Six small screws decorate the dial of a skeleton watch, and four of them also line up its layers. None ever has to be undone.

Heights are from the top face of the overlay, the uppermost layer. It is 0.4 mm thick. At four places a 0.3 mm frame and a 0.4 mm dial lie under it; at the other two there is only air. The holes are 1.1 mm across in every layer, but at one of the four places the frame's inner edge cuts through the hole and leaves an open notch, a little less than half round. The movement begins 1.1 mm below the datum and must not be touched. The hour hand's tip passes 0.6 mm above the datum and just reaches over one of the heads.

In a 1 m fall the overlay pulls with less than 10 N on all six together. The air inside the watch is dry. The heads should look like real screws in a silvery metal, and the assembler must be able to turn them to a set angle. Quantity: 120,000 a year.

Since it never comes out, this "screw" needs no thread. It is a headed pin with a plain shank, glued into its hole, which saves tapping 0.4 mm sheet. Nickel silver is silvery right through, so a polish is enough and no plating can wear off.

The shank is 1.0 mm in diameter and 1.0 mm long. It leaves 0.05 mm all round for glue. At four places it passes through overlay and frame and 0.3 mm into the dial, so it lines up all three. The frame's three whole holes are enough to place it without the notch. It ends 0.1 mm above the movement.

The head is 1.5 mm across, 1.5 times the wire, which one heading blow can form. At 0.3 mm high it leaves 0.3 mm under the hour hand. The slot is 0.4 mm wide and 0.15 mm deep, half the head: enough to look right and to turn the pin before the glue sets.

The part in OpenSCAD (millimetres):

```openscad
// Dial screw.

$fn = 96;

SLOT_W = 0.4;
STUD_HEAD = 1.5;
STUD_H = 0.3;
STUD_SLOT = 0.15;
STUD_D = 1;  // the four outer shanks dowel overlay, frame and dial together
STUD_L = 1;
d = STUD_D;
length = STUD_L;
head_d = STUD_HEAD;
head_h = STUD_H;
slot_w = SLOT_W;
slot_h = STUD_SLOT;
chamfer = head_d / 15;
eps = 0.01;

module screw() {
    difference() {
        rotate_extrude()
            polygon([
                [0, -length],
                [d / 2, -length],
                [d / 2, 0],
                [head_d / 2, 0],
                [head_d / 2, head_h - chamfer],
                [head_d / 2 - chamfer, head_h],
                [0, head_h]
            ]);

        translate([-head_d, -slot_w / 2, head_h - slot_h])
            cube([2 * head_d, slot_w, slot_h + eps]);
    }
}

screw();
```
